A toothed pulley on a robot's telescopic stage needs a fixed axle that stands out from the stage's flat front face, where there is one M6 thread, 8 mm deep. Counting from that face come a 2 mm spacer ring and the 20 mm wide pulley, with a 15 mm bore ball bearing flush in each side and inner rings up to 19.2 mm diameter; the arm slides past 28 mm in front of the same face. Two belt runs pull with up to 550 N each at the end of a stroke, every 15 s, and the yearly need is 600.

Spacer and pulley stack to 22 mm, so the 15 mm seat is 22.1 mm long. The axle's tip bottoms on the stage, and the bearings keep 0.1 mm of play instead of being squeezed.

A 19 mm head, 4 mm thick, holds the inner ring without touching the outer one. It ends at 26.1 mm, 1.9 mm short of the arm. A screw head on top would hit the arm, so the M6 is sunk 9 mm into an 11 mm counterbore, which leaves a 2 mm wall under the bearing seat.

The belt pulls 2 x 550 = 1,100 N across the joint. At a friction of 0.15 that needs 7.3 kN of clamping. An M6 gives about 9 kN, so it must be tightened to torque.

C45 bar is turned tip first, then counterbored in a second chucking and blackened.

CAD program (OpenSCAD, mm):

```openscad
// Pulley axle.

$fn = 96;

CLEAR = 6.6;  // M6
SINK = 11;    // M6
LEAD_IN = 0.5;
BEARING_BORE = 15;
SPACER_T = 2;
AXLE_HEAD_D = 19;
AXLE_HEAD_T = 4;
AXLE_SINK = 9;
AXLE_PLAY = 0.1;
ARM_PULLEY_W = 20;

eps = 0.01;

seat = BEARING_BORE / 2;
head = AXLE_HEAD_D / 2;
neck = SPACER_T + ARM_PULLEY_W + AXLE_PLAY;
top = neck + AXLE_HEAD_T;

// A half section (radius, z), revolved about z.
module turned(outline) {
    rotate_extrude() polygon(outline);
}

// A hole down from z = 0, open at the top.
module drilled(d, depth) {
    translate([0, 0, -depth]) cylinder(d = d, h = depth + eps);
}

module counterbored(depth, sink) {
    drilled(CLEAR, depth);
    drilled(SINK, sink);
}

// Headed axle for two 6902 bearings in a wheel.
module pulley_axle() {
    difference() {
        turned([
            [0, 0],
            [seat - LEAD_IN, 0],
            [seat, LEAD_IN],
            [seat, neck],
            [head, neck],
            [head, top],
            [0, top]
        ]);
        translate([0, 0, top]) counterbored(top + eps, AXLE_SINK);
    }
}

pulley_axle();
```
